Inside the terminal box of a 380 V three-phase motor, six studs join the winding's leads to the supply. Please design the insulating block that holds them.

It rests on two earthed metal bosses, Ø9 and tapped M4, 18 mm apart along the shaft. The datum is the point midway between them, on their top faces. Two M4 × 10 pan-head screws hold the block down; their heads are Ø8 and 3.1 mm high, on Ø9 spring washers that are 0.5 mm thick when flat. The studs are M4 × 20 hexagon screws, heads down, 7 mm across flats and 2.8 mm high. They stand in two rows of three, 18 mm apart both ways and centred on the datum. Washers of Ø9 lie on the block under the first nuts. Nuts, washers, lug and link stack up 13.4 mm above it. The nuts are tightened to 1.2 N·m from above, with no access to the heads.

Each winding carries 4.7 A, and the motor frame below can reach 100 °C. The block may extend 26 mm toward the pump, 31 mm toward the fan and 24 mm to each side. We need 6,000 a year.

BMC, a glass-filled thermoset, insulates and does not creep under a tight nut at 100 °C as a thermoplastic could, so the terminals stay tight. The block is pressed from a weighed charge, with 1° of draft.

It measures 50 × 32 × 12 mm. Each stud's head sits in a hexagon pocket that narrows from 7.4 to 7.1 mm across flats, so the head cannot turn when the nut is tightened from above. The pocket is 8 mm deep, which keeps the live head 5.2 mm above the level of the earthed bosses. The 4 mm left over the head leaves 16 mm of stud for the 13.4 mm stack.

The two fixing screws are earthed too, so their heads are sunk 4.9 mm below the top in round wells. Level with the top, they would be only 12.7 − 4.5 − 4 = 4.2 mm from the stud washers.

Hollows from below leave 3 mm under the top face between the studs. They save material and help the block cure evenly.

The part in FreeCAD (millimetres):

```python
"""Terminal board. Six studs, whose heads lie in hexagon pockets underneath, and two sunk screws"""

import math
import FreeCAD as App
import Part
from FreeCAD import Vector

BOARD_L = 50
BOARD_W = 32
BOARD_T = 12
STUD_PITCH = 18
STUD_THREAD = 4
STUD_FLOOR = 4
BOARD_SCREW_FLOOR = 3.5
HEX_HEAD = {4: (7, 2.8), 6: (10, 4), 10: (16, 6.4), 16: (24, 10)}  # ISO 4017: across flats, height
DRAFT = math.tan(math.radians(1))


def screw_well(radius, floor, top):
    """The room of a moulded M4 hole and the well for its head, both with draft."""
    hole = Part.makeCone(2.2, 2.3, floor)
    head = Part.makeCone(radius, radius + 0.3, top - floor, Vector(0, 0, floor))
    well = hole.fuse(head)
    rim = [e for e in well.Edges if isinstance(e.Curve, Part.Circle) and abs(e.Curve.Radius - radius) < 1e-6]
    return well.makeFillet(0.3, rim)


def hollow(length, width, height):
    """A drafted rectangular hollow, rounded everywhere but at its mouth on z = 0."""
    x, y = length / 2, width / 2
    inset = height * DRAFT
    wedge = Part.makeWedge(-x, 0, -y, -y + inset, -x + inset, x, height, y, y - inset, x - inset)
    wedge = wedge.rotated(Vector(0, 0, 0), Vector(1, 0, 0), 90)
    return wedge.makeFillet(1, [e for e in wedge.Edges if e.CenterOfMass.z > 1])


def hexagon(radius, z):
    """A hexagon wire with a corner on +x."""
    angles = [math.radians(60 * i) for i in range(6)]
    points = [Vector(radius * math.cos(a), radius * math.sin(a), z) for a in angles]
    return Part.makePolygon(points + points[:1])


def board_outline(radius, z):
    """The board's outline at height z, with its corners of the given radius about fixed centres."""
    corner = (BOARD_W - STUD_PITCH) / 2
    x, y = BOARD_L / 2 - corner, BOARD_W / 2 - corner
    centres = [(x, y), (-x, y), (-x, -y), (x, -y)]
    arcs = [
        Part.makeCircle(radius, Vector(cx, cy, z), Vector(0, 0, 1), 90 * i, 90 * i + 90)
        for i, (cx, cy) in enumerate(centres)
    ]
    edges = []
    for i, arc in enumerate(arcs):
        following = arcs[(i + 1) % 4]
        edges += [arc, Part.makeLine(arc.Vertexes[-1].Point, following.Vertexes[0].Point)]
    return Part.Wire(edges)


pocket = (HEX_HEAD[STUD_THREAD][0] + 0.4) / math.sqrt(3)
studs = [Vector(x, y, 0) for x in (-STUD_PITCH, 0, STUD_PITCH) for y in (-STUD_PITCH / 2, STUD_PITCH / 2)]

# Hollows underneath
depth = BOARD_T - 3
hollows = [hollow(4.5, 7, depth)]
for sx in (-1, 1):
    hollows.append(hollow(7, 7, depth).translated(Vector(sx * (2 * STUD_PITCH + 2.5) / 2, 0, 0)))
    for sy in (-1, 1):
        hollows.append(hollow(6, 7, depth).translated(Vector(sx * STUD_PITCH / 2, sy * (STUD_PITCH + 2.5) / 2, 0)))

# Board
corner_radius = (BOARD_W - STUD_PITCH) / 2
board = Part.makeLoft(
    [board_outline(corner_radius, 0), board_outline(corner_radius - BOARD_T * DRAFT, BOARD_T)], True, True
)

# Hexagon pockets and stud holes
pocket_depth = BOARD_T - STUD_FLOOR
pocket_top = pocket - pocket_depth * DRAFT / math.cos(math.radians(30))
head_room = Part.makeLoft([hexagon(pocket, 0), hexagon(pocket_top, pocket_depth)], True, True)
board = board.cut([head_room.translated(p) for p in studs])
board = board.cut(hollows)
board = board.cut([Part.makeCone(2.3, 2.1, BOARD_T, p) for p in studs])

# Board screws
well = screw_well(4.8, BOARD_SCREW_FLOOR, BOARD_T)
board = board.cut([well.translated(Vector(x, 0, 0)) for x in (-STUD_PITCH / 2, STUD_PITCH / 2)])

result = board
Part.show(result)
```
